Spray hoses run along the outside of a drone's arms and have to be held there against vibration and the wash of the propellers.

Requirements:
- Sit on an octagonal aluminium arm, 38 mm across flats with 6 mm corners, anywhere along its length. The arm has no hole for it.
- Hold one polyurethane hose of 6 mm outside diameter, parallel to the arm, with its axis 30 mm below the arm's axis.
- Let the hose be pressed in and pulled out by hand, many times.
- Go on over the arm's free end before the arm is fitted.
- Withstand pesticide, sun and 0 to 40 °C.
- 12,000 a year.

With no hole in the arm, the clip has to grip by itself. A closed band of TPU does this: it is moulded 37.4 mm across flats and stretched over the 38 mm arm, about 1.6%. The octagon also stops it turning. The same soft, tough material lets the jaws open for the hose again and again.

The band is 7 mm wide and nominally 1.8 mm thick. A web joins it to the jaws, which stand 30 mm below the arm's axis. Their bore is 5.94 mm, a light grip on a 6 mm hose, and their mouth narrows to about 4 mm behind a tapered lead-in, so the hose snaps in and stays.

The clip is injection moulded, parted in the middle of its width, with 1 degree of draft on its outer faces each way. The tool needs no slides.

The model, in CadQuery:

```python
"""Inner clip. The arm's axis is the z axis here, and -y is down."""

from math import radians, sqrt, tan
import cadquery as cq

DRAFT = 1
ARM_AF, ARM_CORNER = 38, 6
CLIP_W = 7
CLIP_T = 1.5
CLIP_GRIP = 0.06
CLIP_STRETCH = 0.6
INNER_HOSE_Z = -30
ARM_JAWS = (2.5, 0.66)
BRANCH_D = 6


def slope(angle):
    return tan(radians(angle))


def octagon(flats, r):
    """A regular octagon with rounded corners."""
    a = flats / 2
    b = flats / sqrt(2) - a
    points = [(a, -b), (a, b), (b, a), (-b, a), (-a, b), (-a, -b), (-b, -a), (b, -a)]
    return cq.Sketch().polygon(points + points[:1]).vertices().fillet(r)


def jaws(band, reach, held_d, width, thickness, share):
    """Sprung jaws on the -y side, with a lead-in."""
    mouth, lips = share * held_d / 2, -reach - held_d / 2 - 3
    barrel = (
        cq.Workplane("XY", origin=(0, -reach, 0))
        .circle(held_d / 2 + thickness)
        .extrude(width / 2, taper=DRAFT)
    )
    block = (
        cq.Workplane("XY", origin=(0, -reach - held_d / 4 - 1.5, 0))
        .rect(held_d + 2 * thickness - 1, held_d / 2 + 3)
        .extrude(width / 2, taper=DRAFT)
    )
    # the mouth is narrowest at mid-width
    opening = (
        cq.Workplane("XY", origin=(0, 0, -width / 2))
        .polyline([
            (-held_d / 2, lips - 0.1), (held_d / 2, lips - 0.1), (mouth, lips + 2.5),
            (mouth, -reach), (-mouth, -reach), (-mouth, lips + 2.5),
        ])
        .close()
        .offset2D(width / 2 * slope(DRAFT), "intersection")
        .extrude(width / 2, taper=DRAFT)
        .mirror("XY", union=True)
    )
    bore = (
        cq.Workplane("XY", origin=(0, -reach, -width))
        .circle((held_d - CLIP_GRIP) / 2)
        .extrude(2 * width)
    )
    return band.union(barrel).union(block).mirror("XY", union=True).cut(opening).cut(bore)


reach = -INNER_HOSE_Z

# half the width of the band and its leg; the jaws complete it
band = (
    cq.Workplane("XY")
    .placeSketch(octagon(ARM_AF + 2 * CLIP_T, ARM_CORNER + CLIP_T))
    .extrude(CLIP_W / 2, taper=DRAFT)
)
leg = (
    cq.Workplane("XY", origin=(0, -reach / 2, 0))
    .rect(2.4, reach)
    .extrude(CLIP_W / 2, taper=DRAFT)
)
band = jaws(band.union(leg), reach, BRANCH_D, CLIP_W, *ARM_JAWS)

arm = (
    cq.Workplane("XY", origin=(0, 0, -CLIP_W))
    .placeSketch(octagon(ARM_AF - CLIP_STRETCH, ARM_CORNER))
    .extrude(2 * CLIP_W)
)

result = band.cut(arm)
```
